In two places in a gearbox, something must stand between a 30 mm bore circlip and the parts it retains. One piece should serve both, so 2,000 a year are needed.

Place A, heights from the outer face of a 17 x 30 x 7 sealed bearing:
- The bearing's outer ring offers a face from 26 to 30 mm in diameter.
- A 17 x 1 mm shaft circlip turns against the inner ring. Its lugs reach out to a radius of 11.9 mm.
- The fixed bore circlip, 1.2 mm thick, has lugs that reach in to a radius of 10.9 mm. The two must never touch.

Place B:
- A wave spring, 24.4 x 29.6 mm, pushes with 200 N toward the same type of bore circlip and needs an unbroken face to bear on.

Both places are in a 30 H7 bore. The piece stands still and is greased or dry.

The two sets of lugs overlap by 1 mm in radius, so they can only be kept apart in height. A plain ring 2 mm high does it: the shaft circlip takes 1 mm, and 1 mm of air remains under the fixed one.

The 26 mm bore matches the inner edge of the bearing's outer ring and clears the turning lugs by 1.1 mm all round. The outside is 29.9 mm, so the ring drops into the bore by hand. Under the wave spring the same ring covers the gap in the circlip.

The load is light: 200 N on a face of about 170 mm² is little over 1 MPa. C45 does without hardening. The ring is turned from tube and parted off, and both faces are ground parallel so that it doesn't tilt what it holds. One end has 0.3 mm chamfers.

The part in build123d (millimetres):

```python
"""Bearing spacer."""

from build123d import *

MOUTH = 0.3  # chamfers of the upper end
B6903 = (17, 30, 7, 21.2, 26)
ABUTMENT_D = 26
BEARING_SPACER_D, BEARING_SPACER_H = B6903[1] - 0.1, 2


def section(*steps):
    """Half section of a turned piece from its corners (diameter, height) or (diameter, height, chamfer)."""
    points = [Vector(step[0] / 2, step[1]) for step in steps]
    outline = []
    for k, (step, point) in enumerate(zip(steps, points)):
        neighbours = points[k - 1], points[(k + 1) % len(points)]
        outline += [point + (other - point).normalized() * step[2] for other in neighbours] if len(step) > 2 else [point]
    with BuildSketch(Plane.XZ) as sketch:
        with BuildLine():
            Polyline(*outline, close=True)
        make_face()
    return sketch.sketch


with BuildPart() as spacer:
    revolve(section((ABUTMENT_D, 0), (BEARING_SPACER_D, 0), (BEARING_SPACER_D, BEARING_SPACER_H, MOUTH), (ABUTMENT_D, BEARING_SPACER_H, MOUTH)), Axis.Z)

result = spacer.part
```
